- After winding, closes the gap between two neighbouring stator poles, so that no wire can reach the bore, where a rotor turns.
- Datum: motor axis. The poles are 30 degrees apart.
- Lined pole flanks lie 3.0 mm either side of each pole's middle.
- The lined backs of the pole shoes lie 27.25 mm out, measured along the pole. The iron shoes reach 4.1 mm sideways from one pole's middle and 5.6 mm from the other's.
- Wires begin 27.6 mm out.
- The stack is 120 mm long; the slot lining stands 2.5 mm beyond each end. Entry is from one end only.
- 310 V chopped; winding about 125 °C on average; varnished afterwards.
- 120,000 a year.

Only 0.35 mm is free between the lined shoes and the first wires, so the wedge has to be a film. PEN of 0.25 mm insulates and leaves 0.1 mm to slide in. It is cut flat and creased hot along its middle.

The two shoe backs stand at 30 degrees to each other, so the section is a shallow V with a 1 mm inner radius at the crease. Each edge stops 3.3 mm from its pole's middle. That leaves 0.3 mm to the lined flank and still laps 0.8 mm behind the narrow shoe and 2.3 mm behind the wide one. Pressure from the coil therefore pushes it onto the shoes, not through the gap.

It is 125 mm long, level with the lining at both ends, so it screens the wires from the shoes past both ends of the stack. A winding's hottest spot is usually reckoned 10 °C above its average, here 135 °C. PET, the cheaper film, is good for about 130 °C and falls about 5 °C short. PEN is good for about 155 °C, which leaves 20 °C. The slot lining touches the same wires, so its designer is asked for 0.25 mm PEN too. Hot spots in the winding still need checking.

CAD program (FreeCAD, mm):

```python
"""Slot wedge."""

import math
import FreeCAD as App
import Part
from FreeCAD import Vector

STACK = 120
POLES = 12
POLE_PITCH = 360 / POLES
SHOE = 27
LINER = 0.25
CUFF = 2.5
WEDGE_FROM, WEDGE_R = 3.3, 1  # a wedge of PEN film as thick as the slot's lining shuts each slot; its edges lie so far from the poles' middles

LENGTH = STACK + 2 * CUFF


def turned(point, degrees):
    """A point turned about the axis."""
    return App.Rotation(Vector(0, 0, 1), degrees).multVec(point)


def wedge_points(inset):
    """The wedge's line, so far under its outer face; it lies on the liner behind both shoes."""
    back, half = SHOE + 2 * LINER - inset, POLE_PITCH / 2
    radius = WEDGE_R + LINER - inset
    centre = Vector((back - radius) / math.cos(math.radians(half)), 0, 0)
    end = turned(Vector(back, WEDGE_FROM, 0), -half)
    # one end, the bend's start, middle and finish, the other end
    points = [
        end,
        centre + turned(Vector(radius, 0, 0), -half),
        centre + Vector(radius, 0, 0),
        centre + turned(Vector(radius, 0, 0), half),
        Vector(end.x, -end.y, 0),
    ]
    return [p + Vector(0, 0, -LENGTH / 2) for p in points]


def bent_line(points):
    """Edges along a line with a round bend in its middle."""
    a, b, c, d, e = points
    return [
        Part.LineSegment(a, b).toShape(),
        Part.Arc(b, c, d).toShape(),
        Part.LineSegment(d, e).toShape(),
    ]


outer = wedge_points(0)
inner = wedge_points(LINER)[::-1]
outline = Part.Wire(
    bent_line(outer)
    + [Part.LineSegment(outer[-1], inner[0]).toShape()]
    + bent_line(inner)
    + [Part.LineSegment(inner[-1], outer[0]).toShape()]
)
wedge = Part.Face(outline).extrude(Vector(0, 0, LENGTH))

result = wedge
Part.show(result)
```
